This is the front door of a 400 x 600 mm wall cabinet for switchgear, IP65 when shut and opening to 130°, and 2,000 are made a year. From its centre (x toward the locks, y up) and its outer face, the hinge axis is at x -192, 8.5 mm behind, with 26 mm long lugs at y ±230 round which the door's edge swings; it carries lock bodies 22 mm across with 20 mm flats at (150, ±180), 22 mm lamps at (±55, 232), a 22 mm selector at (0, 232) with a 3 mm key reaching 12.7 mm above its axis, and a controller 137.4 mm square with a 144 mm bezel at (0, 130). An 8 mm foam seal is squeezed to 5.5 mm against a lip 7 mm behind the outer face and pushes back with at most 1,826 x 12 mm x 0.05 N/mm² = 1,100 N; the cabinet's flange lies 20 mm behind.

The seal pushes along the whole edge while only hinges and locks hold the door, so the edge has to be stiff. The door is a tray of 1.52 mm DC01 steel, laser cut and folded, with a 13.5 mm rim all round and welded corners. The rim stays 6.5 mm clear of the flange. At 398 x 598 mm the door lies 1 mm inside the cabinet's outline on each side.

At each hinge the edge is cut away for 28 mm, which leaves the 26 mm lug 1 mm at either end as the door swings.

The lock holes are 22.5 mm with flats 20.5 mm apart, so the key can't turn the lock bodies. The lamp and selector holes are also 22.5 mm: after 0.08 mm of powder on each side, 22.34 mm remains. A notch above the selector's hole takes its key. The controller's cut-out is 138 mm square, and the bezel covers its edge by 3 mm. Powder coating follows welding, so the seams are covered too.

CAD program (FreeCAD, mm):

```python
"""Door. The outer face lies on z = 0."""

import math

import FreeCAD as App
import Part
from FreeCAD import Vector

SHEET, BEND_R = 1.52, 1.5  # body and door, inside radius
FOLD = SHEET + BEND_R
RELIEF, SEAM = 0.8, 0.1  # past a bend; each side of a welded corner
DOOR_W, DOOR_H, DOOR_RIM = 398, 598, 13.5
HINGE_YS = (-230, 230)
LUG_L = 26
LOCK_SPOTS = [(150, -180), (150, 180)]
LOCK_D = 22
LOCK_FLATS = 20
DEVICE_Y, LAMP_X, DEVICE_HOLE = 232, 55, 22.5  # 22 mm hole, IEC 60947-5-1, with room for the powder
LAMP_SPOTS, SELECTOR_SPOT = [(-LAMP_X, DEVICE_Y), (LAMP_X, DEVICE_Y)], (0, DEVICE_Y)
CONTROL_Y = 130
CUTOUT = 138
SIDES = (-1, 1)


def block(w, l, top, bottom, x=0, y=0):
    """Box centred on x, y."""
    return Part.makeBox(w, l, top - bottom, Vector(x - w / 2, y - l / 2, bottom))


def rounded(w, l, top, r):
    """Block down to the rim's edge, with its two upper edges along y rounded."""
    b = block(w, l, top, -DOOR_RIM)
    edges = [e for e in b.Edges
             if abs(e.CenterOfMass.z - top) < 1e-6 and abs(e.CenterOfMass.x) > w / 4]
    return b.makeFillet(r, edges)


def folded(w, l):
    """Sheet along y with both sides bent down."""
    return rounded(w, l, 0, FOLD).cut(rounded(w - 2 * SHEET, l, -SHEET, BEND_R))


def opening(curves, spot):
    """Cutter through the sheet, from a closed outline around the spot."""
    face = Part.Face(Part.Wire([c.toShape() for c in curves]))
    return face.translated(Vector(*spot, 0)).extrude(Vector(0, 0, -SHEET))


parts = []
for w, l, corner, turn in ((DOOR_W, DOOR_H, 0, 0), (DOOR_H, DOOR_W, SHEET + 2 * SEAM, 90)):
    pieces = [folded(w, l - 2 * FOLD)]
    for s in SIDES:  # the rims close the corners
        pieces.append(block(SHEET, l - 2 * corner, -FOLD - RELIEF, -DOOR_RIM, s * (w - SHEET) / 2))
    parts += [p.rotated(Vector(0, 0, 0), Vector(0, 0, 1), turn) for p in pieces]
door = parts[0].multiFuse(parts[1:]).removeSplitter()

cutters = [block(2 * FOLD, LUG_L + 2, 0, -DOOR_RIM, -DOOR_W / 2, y) for y in HINGE_YS]

# lock holes with two flats
r, flat = LOCK_D / 2 + 0.25, LOCK_FLATS / 2 + 0.25
c = math.sqrt(r**2 - flat**2)
lock = [
    Part.LineSegment(Vector(-c, flat, 0), Vector(c, flat, 0)),
    Part.Arc(Vector(c, flat, 0), Vector(r, 0, 0), Vector(c, -flat, 0)),
    Part.LineSegment(Vector(c, -flat, 0), Vector(-c, -flat, 0)),
    Part.Arc(Vector(-c, -flat, 0), Vector(-r, 0, 0), Vector(-c, flat, 0)),
]
cutters += [opening(lock, spot) for spot in LOCK_SPOTS]

cutters += [Part.makeCylinder(DEVICE_HOLE / 2, SHEET, Vector(x, y, -SHEET)) for x, y in LAMP_SPOTS]

# selector hole with its key slot
r, key, key_top = DEVICE_HOLE / 2, 3.5 / 2, 13
c = math.sqrt(r**2 - key**2)
selector = [
    Part.LineSegment(Vector(key, c, 0), Vector(key, key_top, 0)),
    Part.LineSegment(Vector(key, key_top, 0), Vector(-key, key_top, 0)),
    Part.LineSegment(Vector(-key, key_top, 0), Vector(-key, c, 0)),
    Part.Arc(Vector(-key, c, 0), Vector(0, -r, 0), Vector(key, c, 0)),
]
cutters.append(opening(selector, SELECTOR_SPOT))

cutout = block(CUTOUT, CUTOUT, 0, -SHEET, 0, CONTROL_Y)
cutters.append(cutout.makeFillet(1, [e for e in cutout.Edges if abs(e.Length - SHEET) < 1e-6]))

result = door.cut(cutters).removeSplitter()
Part.show(result)
```
